Sheet covers close the lower part of a transfer cart. At each of its four corners two covers meet at a right angle, and both need something to hang on and be screwed to.

Heights are above the floor; distances run along each cover from the corner where their inner faces meet.
- A frame ledge ends the space at 795. Nothing may hang lower than 75.
- Each cover has an M10 × 16 screw at 128 and at 731, both 42 from the corner.
- Some covers also hang on an 8 mm spring pin at 670, 42 from the corner.
- A cover is 3 mm thick and weighs up to 19 kg. It comes off often, from outside only.
- Sills tie the structure together near the floor.

The corner should look clean. 160 a year.

Two faces at a right angle, each wide enough for a screw 42 mm in: that is a standard equal angle. I take 80 × 80 × 10 in S235, sawn to 715 mm, which reaches from the ledge down to 80 mm above the floor. The weight of a 19 kg cover is nothing to it. What I want is a stiff, flat face and enough metal for threads.

Nobody can reach behind the covers with a nut, so the M10 holes are tapped in the 10 mm legs. The screw passes 3 mm of sheet and uses the full thickness.

Both legs get the same pattern of two threads and one pin hole, even where a cover has no pin. The post can then be turned to fit any of the four corners, and there are no left and right versions.

The part in CadQuery (millimetres):

```python
"""Corner post. z = 0 is its foot, 80 above the floor; x = y = 0 is the corner where the covers' inner faces meet."""

import cadquery as cq

SEAM = 795
CLEARANCE = 75
SHEET = 3
POST_FOOT = CLEARANCE + 5
ANGLE_W = 80
ANGLE_T = 10
SCREW_IN, SCREW_ZS = 45, (128, 731)
HANGER_D = 8
HANGER_Z = 670

CORNER_POST_HOLES = [(SCREW_IN - SHEET, z - POST_FOOT) for z in SCREW_ZS]
CORNER_POST_PINS = [(SCREW_IN - SHEET, HANGER_Z - POST_FOOT)]


def make_corner_post():
    post = (
        cq.Workplane("XY")
        .polyline(
            [
                (0, 0),
                (ANGLE_W, 0),
                (ANGLE_W, ANGLE_T),
                (ANGLE_T, ANGLE_T),
                (ANGLE_T, ANGLE_W),
                (0, ANGLE_W),
            ]
        )
        .close()
        .extrude(SEAM - POST_FOOT)
    )
    for plane, depth in (("YZ", ANGLE_T), ("XZ", -ANGLE_T)):
        leg = cq.Workplane(plane)
        post = post.cut(leg.pushPoints(CORNER_POST_HOLES).circle(10 / 2).extrude(depth))
        post = post.cut(leg.pushPoints(CORNER_POST_PINS).circle(HANGER_D / 2).extrude(depth))
    return post


result = make_corner_post()
```
